This cap closes a robot drive's tail and places its encoder; 1,200 a year. Measure backward from the brake's back face.

- Brake: Ø56 × 14; in front of it, a Ø56 housing spigot, 3 mm long. Four M3 on Ø49, at 45° to the sockets, go through the brake into the housing.
- Motor's code ring: Ø32, coded face at 6 mm.
- Reader: Ø42 × 3, three M2 on Ø37.5. It scans a ring on each side at 1 mm, ±0.4.
- Output code ring: Ø32 × 5 on a turning Ø15 tube; its set screw, 2.9 mm behind its face, is tightened from the side. The ring must stay within 0.4 mm of the axis before the tube goes in.
- Tube bearing: Ø21 × 4, behind that ring. The tube may run 0.14 mm off centre.
- Cable bush, for the cables that leave the tube: it snaps into a Ø14 hole, 2.5 mm long, in the cap's back, and its barb takes up 1.3 mm more inside.
- Two sockets, 10 × 5 mm, 8 mm deep, M2 screws 16 mm apart, at 24.5 and, opposite, 23 mm from the axis.
- A cable bracket: two M3, 16 mm apart, their middle 15.5 mm from the axis and square to the sockets' line.

No cable pull may reach the encoder.

Reader, bearing and brake must share one centre, so the cap is turned from 6061 bar, with all these seats bored from its mouth. It is Ø61 and 40.5 mm long, and its Ø56.04 bore fits over brake and spigot together. The brake's own four screws hold it, with their heads sunk 4 mm.

The reader rests on a ledge 10 mm behind the brake, which gives its 1 mm gap to the motor's ring. Behind it a Ø32.8 room keeps the output ring within 0.4 mm of the axis. A 3 mm hole in the side lets the key reach the set screw.

The bearing's seat is Ø21.5, with a groove for a 1.5 mm O-ring. The bearing floats in that, so an off-centre tube isn't forced.

Sockets and bracket screw into the solid back, which takes the cables' pull. Behind each socket a 10.2 × 5.2 mm slot runs right through for its wires.

The part in CadQuery (millimetres):

```python
"""Tail cap 20. Here z counts from the cap's back toward its mouth; the brake's back face lies at z = 24."""

import cadquery as cq

PITCH = {2: 0.4, 3: 0.5}
CLEAR = {2: 2.4, 3: 3.4}
CAP_HEAD = 5.5  # diameter
LEAD_IN = 0.5
SLIP = 0.04
BRACKET_SCREWS = 16
PLUG_BODY, PLUG_SCREWS, PLUG_PLAY = (10, 5), 16, 0.2  # a socket with its plug in
BUSH_LENGTH = 2.5
ENCODER_RING, ENCODER_GAP, READER = 5, 1, 3  # the reader scans each ring all round, and bears 0.4 more or less of gap
SET_LEVEL = 2.9
CAP_WALL, CAP_SPIGOT, TUBE_BEARING, KEY_HOLE = 2.5, 3, 4, 3
RING_ROOM = 0.8
FLOAT = 0.25
FLOAT_GLAND = 1.25
FLOAT_GROOVE = 2
CAP_BEARING = BUSH_LENGTH + 1.5
CAP_LEDGE = CAP_BEARING + TUBE_BEARING + ENCODER_RING + ENCODER_GAP
CAP_HEIGHT = CAP_LEDGE + READER + ENCODER_GAP + ENCODER_RING + 1

# the cable tube with its bearing; brake; encoders; the bracket's screws and their threads' depth
tube, tube_race = 15, 21
brake, thick, pcd, m, sunk = 56, 14, 49, 3, 4
ring, reader = 32, 42
bracket, stud = 15.5, 5.75

SOCKET_THREAD, KEY_LEVEL = 3.6, CAP_LEDGE - ENCODER_GAP - SET_LEVEL  # the depth for a socket's screws; the key's way to the output ring


def turned(*steps):
    """A round body about z, through points (diameter, z) of its section."""
    return (
        cq.Workplane("XZ")
        .polyline([(d / 2, z) for d, z in steps])
        .close()
        .revolve(360, (0, 0, 0), (0, 1, 0))
    )


def blind_thread(m, depth, point):
    """A tapped hole up from the cap's back, with the drill's way three pitches deeper."""
    core, end = m - PITCH[m], depth + 3 * PITCH[m]
    hole = turned((0, -1), (m, -1), (m, depth), (core, depth), (core, end), (0, end + 0.18 * core))
    return hole.translate((*point, 0))


# The tail cap's outside, from its mouth.
c = LEAD_IN
od, top = brake + 2 * CAP_WALL, CAP_HEIGHT + thick + CAP_SPIGOT - 0.5
cap_outline = [(od - 2 * c, top), (od, top - c), (od, c), (od - 2 * c, 0)]

# Its inside, from the mouth: the pilot on housing and brake, and the seats of reader, code ring, bearing and bush.
pilot, seat, room = brake + SLIP, reader + SLIP, ring + RING_ROOM
race, floor, bush_seat = tube_race + 2 * FLOAT, CAP_BEARING + TUBE_BEARING, tube - 1
cap_bore = [
    (pilot + 2 * c, top), (pilot, top - c), (pilot, CAP_HEIGHT),
    (seat + 0.6, CAP_HEIGHT), (seat, CAP_HEIGHT - 0.3), (seat, CAP_LEDGE),
    (room, CAP_LEDGE), (room, floor),
    (race + 0.6, floor), (race, floor - 0.3), (race, CAP_BEARING),
    (tube_race - 2, CAP_BEARING), (tube_race - 2, BUSH_LENGTH),
    (bush_seat, BUSH_LENGTH), (bush_seat, c), (bush_seat + 2 * c, 0),
]

cap = turned(*cap_outline, *cap_bore[::-1])

# The groove of the O-ring round the tube's bearing
float_groove = (
    cq.Workplane("XY", origin=(0, 0, CAP_BEARING + TUBE_BEARING / 2 - FLOAT_GROOVE / 2))
    .circle(tube_race / 2 + FLOAT_GLAND)
    .extrude(FLOAT_GROOVE)
)
cap = cap.cut(float_groove)

# Screws of the brake, with their sunk heads, and of the reader
brake_screws = cq.Workplane("XY").polarArray(pcd / 2, 45, 360, 4)
reader_screws = cq.Workplane("XY").polarArray((reader - 4.5) / 2, 60, 360, 3)
cap = (
    cap.cut(brake_screws.circle(CLEAR[m] / 2).extrude(CAP_HEIGHT))
    .cut(brake_screws.circle((CAP_HEAD + 0.5) / 2).extrude(sunk))
    .cut(reader_screws.circle(CLEAR[2] / 2).extrude(CAP_LEDGE))
)

lead_way = (0, pcd / 2)  # the motor's leads have a passage of their own, away from the encoder
signal_way = (0, -reader / 2 - 2)  # the passage of the brake's and the reader's leads, which opens into the reader's seat
ways = [lead_way, signal_way]

# The slot that takes a socket, and behind it the cores, which spread there to its contacts.
socket_cut = (
    cq.Workplane("XY")
    .pushPoints(ways)
    .slot2D(PLUG_BODY[0] + PLUG_PLAY, PLUG_BODY[1] + PLUG_PLAY)
    .extrude(CAP_HEIGHT)
)
cap = cap.cut(socket_cut)

socket_screws = [(x + side * PLUG_SCREWS / 2, y) for x, y in ways for side in (1, -1)]
bracket_screws = [(bracket, side * BRACKET_SCREWS / 2) for side in (1, -1)]
for size, depth, points in ((2, SOCKET_THREAD, socket_screws), (3, stud, bracket_screws)):
    for point in points:
        cap = cap.cut(blind_thread(size, depth, point))

key_way = (
    cq.Workplane("YZ", origin=(ring / 2 - 2, 0, KEY_LEVEL))
    .circle(KEY_HOLE / 2)
    .extrude(brake - (ring / 2 - 2))
)
result = cap.cut(key_way)
```
